Six cables, 6 to 12 mm thick, rise through the middle of a robot's first axis. This part guides them, turns with the turntable, and keeps them off the gears. Heights are above the foot, in mm.

- Turntable: a 50 H7 bore from 267 to 280, open at the top; the part is fixed here.
- Ball bearing 50 x 65 x 7, from 250 to 257: its inner ring, 54.8 across, sits on the part, which must also stop it from moving up. It brings up to 1.5 kN sideways.
- Hollow reducer below the bearing: 57 bore, turning at another speed.
- Lip seal 48 x 62 x 7 in the base, from 153 to 160, below which the base's bore is 50.

The cables need a 44 bore, and the lower mouth should end at 132. A plastic bush, pushed in from below once the turntable is on the base, rounds that mouth for the cables. Condensation can wet the bottom end. 400 a year.

The part is a long thin tube with several concentric seats, so I turn it from drawn C45 tube, 153 mm long, with the 44 mm bore right through.

From the bottom, a 48 mm length runs in the seal and clears the base's bore by 1 mm and the reducer's by 4.5. Above it is the 50 mm bearing seat. A 54 mm collar from 257 to 267 does two jobs: its lower face stops the bearing's inner ring without touching the outer one, and its upper face sets the depth in the turntable. The top is 50.06 mm for a press fit, and stands 5 mm proud of the turntable.

The wall is 2 mm where the seal runs, and thins to 0.5 mm at the lower end, which carries only the bush. The bearing's load acts 13.5 mm below the fixed end, where the wall is 3 mm: 1,500 × 13.5 / 4,900 mm³ = 4 MPa. Nickel plating protects the part from rust.

The lower end enters the seal from the lip's open side when the turntable is lowered onto the base. A 0.5 mm chamfer would leave 47 mm, and the free lip is about that size or smaller, so the lip could fold and leak. The outside therefore tapers at 20° a side from 48 to 45 mm over the lowest 4.1 mm. The bore's edge there is only deburred, as a 0.5 mm chamfer would take the last of the wall.

The part in FreeCAD (millimetres):

```python
"""Cable sleeve."""

import FreeCAD as App
import Part
from FreeCAD import Vector

LEAD = 0.5  # lead-in chamfer
SLEEVE, SLEEVE_BORE, SLEEVE_SEAL, SLEEVE_FOOT = 50, 44, (48, 62, 7), 132  # the cable sleeve turns with the turntable
TABLE_TOP = 280
GEAR_ROOM_TOP = 266
SLEEVE_SEAT = GEAR_ROOM_TOP + 1
SLEEVE_COLLAR = 54
SEAL_LEAD = (45, 4.1)  # taper at the foot that opens the seal's lip, 20 degrees a side: diameter at the end, length
J1_WHEEL_UNDER = 242
J1_WHEEL_WIDE = 15
B6810 = (SLEEVE, 65, 7)
SLEEVE_TOP, J1_BEARING_TOP = TABLE_TOP + 5, J1_WHEEL_UNDER + J1_WHEEL_WIDE


def turned(outline):
    """The solid that an outline of (radius, z) points sweeps about z."""
    points = [Vector(r, 0, z) for r, z in outline]
    face = Part.Face(Part.makePolygon(points + points[:1]))
    return face.revolve(Vector(0, 0, 0), Vector(0, 0, 1), 360)


bearing_foot = J1_BEARING_TOP - B6810[2] - 1
top_radius = (SLEEVE + 0.06) / 2

outside = [
    (SEAL_LEAD[0] / 2, SLEEVE_FOOT),
    (SLEEVE_SEAL[0] / 2, SLEEVE_FOOT + SEAL_LEAD[1]),
    (SLEEVE_SEAL[0] / 2, bearing_foot),
    (SLEEVE / 2 - LEAD, bearing_foot),
    (SLEEVE / 2, bearing_foot + LEAD),
    (SLEEVE / 2, J1_BEARING_TOP),
    (SLEEVE_COLLAR / 2 - LEAD, J1_BEARING_TOP),
    (SLEEVE_COLLAR / 2, J1_BEARING_TOP + LEAD),
    (SLEEVE_COLLAR / 2, SLEEVE_SEAT - LEAD),
    (SLEEVE_COLLAR / 2 - LEAD, SLEEVE_SEAT),
    (top_radius, SLEEVE_SEAT),
    (top_radius, SLEEVE_TOP - LEAD),
    (top_radius - LEAD, SLEEVE_TOP),
]
inside = [
    (SLEEVE_BORE / 2, SLEEVE_FOOT),  # only deburred, as a chamfer would leave no wall
    (SLEEVE_BORE / 2, SLEEVE_TOP - LEAD),
    (SLEEVE_BORE / 2 + LEAD, SLEEVE_TOP),
]

result = turned(outside + inside[::-1])
Part.show(result)
```
